Each end of a guided vehicle is closed by a nose. The hood is its top and front, and carries the operator's panel, a scanner and a bumper.

Datum: the seam with the main body for lengths, the floor for heights, the centreline for widths.
- Body: 600 mm wide, deck at 340 mm, flush at the seam.
- Nose at most 250 mm long, with at least 25 mm below it.
- Side plates close both flanks and stay fixed under the hood's edges.
- Panel 500 x 158 mm, tilted toward a standing operator. Behind it, handle screws sit at ±222 mm, and 27 mm hexagon nuts from 27 mm below to 42 mm above its middle. It must come off from outside.
- Scanner: 44 mm square front at 135 mm height, M4 fixings at ±35 mm.
- Tape sensor bracket: M4 fixings at ±45 mm, height 70 mm.
- Bumper rail at 70 mm height: seven M3 screws, 80 mm apart; its lead enters at -282 mm, on the left as one faces the nose. A separate beam takes the bumper's push.

Quantity: 120 a year.

One 2 mm DC01 sheet, laser cut and folded twice by 45°, makes top, slope and end face without a seam on the outside.

The nose is 225 mm long. Its end face runs from 30 to 200 mm height, which holds the bumper and the scanner below the bend. From there, the slope rises 140 mm at 45°. It is 198 mm long, so the 158 mm panel fits between the bends.

The slope's opening is 468 x 122 mm. Handle screws at ±222 mm and nuts that reach 58 mm from the middle pass through it, and the panel still laps 16 to 18 mm all round. Four 5.4 mm holes on 444 x 142 mm take M4 clinch nuts, so the panel unscrews from outside.

The end face has a 45 mm square window for the scanner, four 4 mm holes for press-in studs, seven 4 mm holes that give the M3 bumper screws some play, and an 8 mm hole for the lead's grommet.

The model, in build123d:

```python
"""Hood."""

from build123d import *

WIDTH = 600
DECK_Z, SKIRT_Z, KNEE_Z = 340, 30, 200
NOSE_L = 225
SHEET, BEND_R = 2, 2
SLOPE_RUN = DECK_Z - KNEE_Z  # the nose slopes at 45 degrees
HANDLE_U = 222
PANEL_OPENING, PANEL_SCREWS = (468, 122), (2 * HANDLE_U, 142)  # in line with the handles
EYE, EYE_Z, EYE_STUD_Y = 44, 135, 35
BUMPER_L = 590
BUMPER_Z = 70
BUMPER_SCREW_YS, BUMPER_CAP = [80 * k for k in range(-3, 4)], 26  # the bumper's lead leaves its end cap, beside the rail's end
BUMPER_LEAD_Y = (BUMPER_CAP - BUMPER_L) / 2
SHROUD_STUD_Y = 45
SHROUD_STUD_Z = BUMPER_Z
CLINCH = {4: (7.9, 2, 5.4), 6: (11, 4, 8.7)}  # across, high, shank
CUT = Mode.SUBTRACT
SIDES = (-1, 1)  # left, right; or front, rear
CORNERS = [(end, side) for end in SIDES for side in SIDES]


def at(origin, z=(0, 0, 1), x=None):
    """The place whose z axis points along z."""
    return Location(Plane(origin=origin, x_dir=x or ((0, 1, 0) if z[0] else (1, 0, 0)), z_dir=z))


def grid(pitches):
    """The four corners of a hole pattern."""
    return [(i * pitches[0] / 2, j * pitches[1] / 2) for i, j in CORNERS]


def bent(plane, *line):
    """The section of a folded sheet. The metal lies to the left of the line."""
    points = [Vector(p) for p in line]
    ways = [(b - a).normalized() for a, b in zip(points, points[1:])]
    lefts = [Vector(-w.Y, w.X) for w in ways]
    other = [p + (a + b) * (SHEET / (1 + a.dot(b))) for p, a, b in zip(points, [lefts[0], *lefts], [*lefts, lefts[-1]])]
    with BuildSketch(plane) as section:
        Polygon(*points, *other[::-1], align=None)
        for k in range(1, len(points) - 1):
            outer, inner = (points[k], other[k]) if ways[k - 1].cross(ways[k]).Z > 0 else (other[k], points[k])
            fillet(section.vertices().sort_by_distance(inner)[0], BEND_R)
            fillet(section.vertices().sort_by_distance(outer)[0], BEND_R + SHEET)
    return section.sketch


SLOPE = at((NOSE_L - SLOPE_RUN / 2, 0, KNEE_Z + SLOPE_RUN / 2), (1, 0, 1))
STUD_SPOTS = [*((side * EYE_STUD_Y, EYE_Z) for side in SIDES), *((side * SHROUD_STUD_Y, SHROUD_STUD_Z) for side in SIDES)]
NOSE_LINE = [(NOSE_L, SKIRT_Z), (NOSE_L, KNEE_Z), (NOSE_L - SLOPE_RUN, DECK_Z), (0, DECK_Z)]

with BuildPart() as hood:
    extrude(bent(Plane.XZ, *NOSE_LINE), WIDTH / 2, both=True)
    with BuildSketch(Plane(SLOPE)):
        RectangleRounded(*PANEL_OPENING, 5)
        with Locations(*grid(PANEL_SCREWS)):
            Circle(CLINCH[4][2] / 2)
    extrude(amount=-SHEET, mode=CUT)
    with BuildSketch(Plane.YZ.offset(NOSE_L)):
        with Locations((0, EYE_Z)):
            RectangleRounded(EYE + 1, EYE + 1, 3)
        with Locations(*STUD_SPOTS):
            Circle(2)
        with Locations(*[(y, BUMPER_Z) for y in BUMPER_SCREW_YS]):
            Circle(2)
        with Locations((BUMPER_LEAD_Y, BUMPER_Z)):
            Circle(4)
    extrude(amount=-SHEET, mode=CUT)

result = hood.part
```
